- Brings the battery cable through the end cap of a dry housing; 150 m of sea water, design pressure 3.0 MPa.
- Cable: 12 mm jacket, two power cores 4.4 mm across lying side by side (9 mm over both) and two signal cores of 1.3 mm. It is cast in with resin.
- Water must not reach the housing even if the jacket is cut.
- Cap: 10 mm thick, plain hole 16.2 mm, with a recess outside 21 mm across and 1.6 deep for an O-ring of 16 x 2.
- It must come out for repair without twisting the cable.
- Neighbouring fittings come within 13 mm of the hole's axis on the outside.
- 30 a year.

If the fitting screwed into the cap, the whole cable would turn with it. So it passes the plain hole and a nut pulls it up from inside, while a 19 mm hexagon outside holds it still. The M16 x 1.5 stub is 15 mm long, which leaves 5 mm beyond the cap for a thin nut.

It is turned from 6061 bar, the hexagon is milled, and it is anodised.

The 24 mm collar covers the recess and stays 1 mm clear of the neighbours. The O-ring is squeezed from 2.0 to 1.6 mm round a plain neck, clear of the thread. The sea presses the collar on to the cap.

Outside, a cup of 16 mm bore takes the jacket 17 mm deep with 2 mm of resin round it, and 3 mm more under its end. From there only the separate cores go on through a 10.5 mm bore, each bedded in resin, so water inside a cut jacket stops there. The cup's wall is only 1 mm, but resin fills it. In the stub, which takes the nut's pull, the wall is thinnest at the thread relief, 1.65 mm.

The part in CadQuery (millimetres):

```python
"""Power penetrator."""

import math

import cadquery as cq

BREAK = 0.5
LARGE_PORT = dict(thread=16, pitch=1.5, seal=2, recess=(21, 1.6), head=24, flats=19, relief=13.8, nose=18, sleeve=24, boot=16)  # M16 x 1.5 penetrator
STUB_L = 15
RELIEF_W = 2.5
COLLAR_T = 2
HEAD_L = 8
POWER_TAIL = (18, 30, 17)
POWER_BORE = 10.5
CUP_WALL = 1
CUP_BED = 3

size = LARGE_PORT
tail = POWER_TAIL
bore = POWER_BORE
neck = size["recess"][1]

# z = 0 bears on the cap, and the neck under it carries the seal
body = (
    cq.Workplane("XY", origin=(0, 0, -STUB_L))
    .circle(size["thread"] / 2)
    .extrude(STUB_L)
    .faces("<Z")
    .chamfer(0.7 * size["pitch"])
    .faces(">Z")
    .workplane()
    .circle(size["head"] / 2)
    .extrude(COLLAR_T)
    .faces(">Z")
    .workplane()
    .circle(tail[0] / 2)
    .extrude(tail[1] - COLLAR_T)
    .faces(">Z")
    .chamfer(BREAK)
)

head = (
    cq.Workplane("XY", origin=(0, 0, COLLAR_T))
    .polygon(6, size["flats"] / math.cos(math.pi / 6))
    .extrude(HEAD_L - COLLAR_T)
)

relief = (
    cq.Workplane("XY", origin=(0, 0, -neck))
    .circle(size["thread"])
    .circle(size["relief"] / 2)
    .extrude(-RELIEF_W)
)

result = (
    body.union(head)
    .cut(relief)
    .faces(">Z")
    .workplane(origin=(0, 0, tail[1]))
    .cboreHole(bore, tail[0] - 2 * CUP_WALL, tail[2] + CUP_BED)
)
```
